A drone's only button sits in its roof and works a tactile switch on the circuit board below. All heights are from the ground, y runs toward the tail, in mm.
- Switch: knob 3.5 across at (0, -30), top at z 46.8; 1.6 N, 0.25 travel.
- Opening in the roof: 6.4 wide at y -39.5, 14 at -32, 16.6 at -22.8. The roof's outside is at about z 57 there; the collar round the opening ends below at z 52.7.
- Fixing: one boss under the roof at (0, -10), its face at z 52.3, for a 1.4 screw.
- It must not fall out, rattle loose or hold the switch down, and it should add little to the finger force.
- Painted like the roof. 30,000 a year.

With one fixing point 20 mm behind the switch, I let the button hang on its own spring: cap, tail and stem are one ABS moulding. The tail is 4 mm wide and 1.1 mm thick. As a cantilever of 18 mm it has 3EI/L³ = 3 x 2,200 x 0.44 / 5,832 = 0.5 N/mm. The stiff cap raises that by about a tenth, so 0.25 mm of travel adds only 0.14 N to the switch's 1.6 N.

The cap follows the opening with 0.28 mm of gap at the collar's lower end, which the draft of both widens to 0.38 mm at the top, and lies 0.2 mm below the roof's surface. A flange reaches 0.8 mm beyond the opening, so the cap cannot come out upward. It rests 0.4 mm below the collar, which leaves room for tolerances. A stem goes down to the knob at z 46.8. The cap is hollow with 1.1 mm walls. A solid 2 mm stem would be 2.2 mm thick where it meets the cap's top, twice the wall, and would leave a sink mark in the painted face. So the stem is a cross of two ribs, 3 mm across and 0.5 mm thick at the tip; with their draft they are 0.7 mm thick at the root, about 0.6 of the wall.

The model, in CadQuery:

```python
"""Power button."""

import math
import cadquery as cq

BUTTON_WALL = 1.1
RIB_DRAFT = 0.6
SMALL, SCREW, LARGE = 1.4, 1.7, 2.0  # thread-forming screws
CLEAR = {SMALL: 1.6, SCREW: 1.9, LARGE: 2.2}
ROOF_ROWS = [(-96, 41, 24.5, 35.8, 0.2), (-80, 48, 25, 43, 0.25), (-64, 53.2, 25.5, 47.8, 0.5), (-48, 56.1, 26.2, 50.7, 1.05), (-32, 57.3, 27.2, 52.5, 1.15), (-16, 57.6, 28, 53.3, 1.05),
             (0, 57.7, 28.2, 53.5, 1.05), (16, 57.7, 28.2, 53.5, 1.05), (32, 57.4, 28.2, 53.4, 1), (48, 56.6, 28.2, 52.9, 0.9), (64, 55, 28.2, 51.7, 0.8), (80, 52.6, 28.2, 49.8, 0.7)]
FACET = 0.9  # slope outside the crease
BUTTON_PLAN = [(3.2, -39.5, 2), (7, -32, 8), (8.3, -22.8, 1)]
BUTTON_Y = -30
BUTTON_PLAY = 0.25
BUTTON_COLLAR = 52.7
BUTTON_FLOAT = 0.4  # under its collar, so that no tolerance holds the switch down
BUTTON_FLANGE = BUTTON_COLLAR - BUTTON_FLOAT
TETHER_WIDTH = 4
TETHER_SCREW = -10
BOARD = (40, 64, 0.8)
BOARD_Z = 41
BOARD_TOP = BOARD_Z + BOARD[2]
SWITCH_HEIGHT = 5


def slope(degrees):
    return math.tan(math.radians(degrees))


def rect(x0, x1, y0, y1, r=0):
    """Corners (x, y, radius) of a rectangle."""
    return [(x0, y0, r), (x1, y0, r), (x1, y1, r), (x0, y1, r)]


def whole(half):
    """A plan from its left half."""
    return half + [(-x, y, r) for x, y, r in half[::-1] if x]


def outline(corners, z, inset=0.0):
    """The closed line at height z through rounded corners, anticlockwise, moved in by inset."""
    points = [cq.Vector(x, y, z) for x, y, _ in corners]
    ways = [(b - a).normalized() for a, b in zip(points, points[1:] + points[:1])]
    bends, edges = [], []
    for k, (point, (_, _, r)) in enumerate(zip(points, corners)):
        a, b = ways[k - 1], ways[k]
        half = math.atan2(a.cross(b).z, a.dot(b)) / 2
        inward = cq.Vector(-(a + b).y, (a + b).x, 0).normalized()
        corner = point + inward * (inset / math.cos(half))
        r = r and max(r - inset * math.copysign(1, half), 0.3)
        reach = r * math.tan(abs(half))
        bends.append((corner - a * reach, corner + inward * math.copysign(r / math.cos(half) - r, half), corner + b * reach))
    for bend, following in zip(bends, bends[1:] + bends[:1]):
        if (bend[0] - bend[2]).Length > 1e-6:
            edges.append(cq.Edge.makeThreePointArc(*bend))
        if (bend[2] - following[0]).Length > 1e-6:
            edges.append(cq.Edge.makeLine(bend[2], following[0]))
    return cq.Wire.assembleEdges(edges)


def skin(corners, profile):
    """A body on that plan with that profile (z, inset)."""
    return cq.Workplane(obj=cq.Solid.makeLoft([outline(corners, z, inset) for z, inset in profile], True))


def rib(corners, tip, root, draft=RIB_DRAFT):
    """A rib or pocket with that plan at its tip, growing toward its root."""
    return skin(corners, [(tip, 0), (root, -abs(root - tip) * slope(draft))])


def roof(drop=0.0):
    """All under the top shell's crowned roof, lowered by drop."""
    sections = []
    for y, ridge, x, crease, crown in ROOF_ROWS:
        ridge, x, crease = ridge - drop, x - 0.35 * drop, crease - drop
        skirt = [(x, y, crease), (36, y, crease - FACET * (36 - x)), (36, y, 15)]
        skirt += [(-a, b, c) for a, b, c in skirt[::-1]]
        arcs = [
            cq.Edge.makeThreePointArc(cq.Vector(0, y, ridge), cq.Vector(s * x / 2, y, (ridge + crease) / 2 + crown), cq.Vector(s * x, y, crease))
            for s in (1, -1)
        ]
        lines = [cq.Edge.makeLine(cq.Vector(*a), cq.Vector(*b)) for a, b in zip(skirt, skirt[1:])]
        sections.append(cq.Wire.assembleEdges([arcs[0], *lines, arcs[1]]))
    return cq.Workplane(obj=cq.Solid.makeLoft(sections))


def button_opening(inset, tip, root):
    return skin(whole(BUTTON_PLAN), [(tip, inset), (root, inset - abs(root - tip) * slope(RIB_DRAFT))])


def button_cap(wall=0.0):
    return skin(
        whole(BUTTON_PLAN),
        [(BUTTON_FLANGE - BUTTON_WALL - bool(wall), BUTTON_PLAY + wall), (60, BUTTON_PLAY + wall + 0.12)],
    ).intersect(roof(0.2 + wall))


def make_power_button():
    tether = rib(rect(-TETHER_WIDTH / 2, TETHER_WIDTH / 2, BUTTON_PLAN[-1][1], TETHER_SCREW + 2.2, 0.5), BUTTON_FLANGE, BUTTON_FLANGE - BUTTON_WALL)
    screw_hole = (
        cq.Workplane("XY", origin=(0, TETHER_SCREW, BUTTON_FLANGE))
        .circle(CLEAR[SMALL] / 2)
        .extrude(2 * BUTTON_WALL, both=True)
    )
    button = (
        button_cap()
        .union(button_opening(-0.8, BUTTON_FLANGE, BUTTON_FLANGE - BUTTON_WALL))  # flange
        .union(tether)
        .cut(button_cap(BUTTON_WALL))
        .cut(screw_hole)
    )
    for x, y in ((1.5, 0.25), (0.25, 1.5)):  # stem onto the switch, a cross against sinks
        button = button.union(rib(rect(-x, x, BUTTON_Y - y, BUTTON_Y + y), BOARD_TOP + SWITCH_HEIGHT, 56.6))
    return button


result = make_power_button()
```
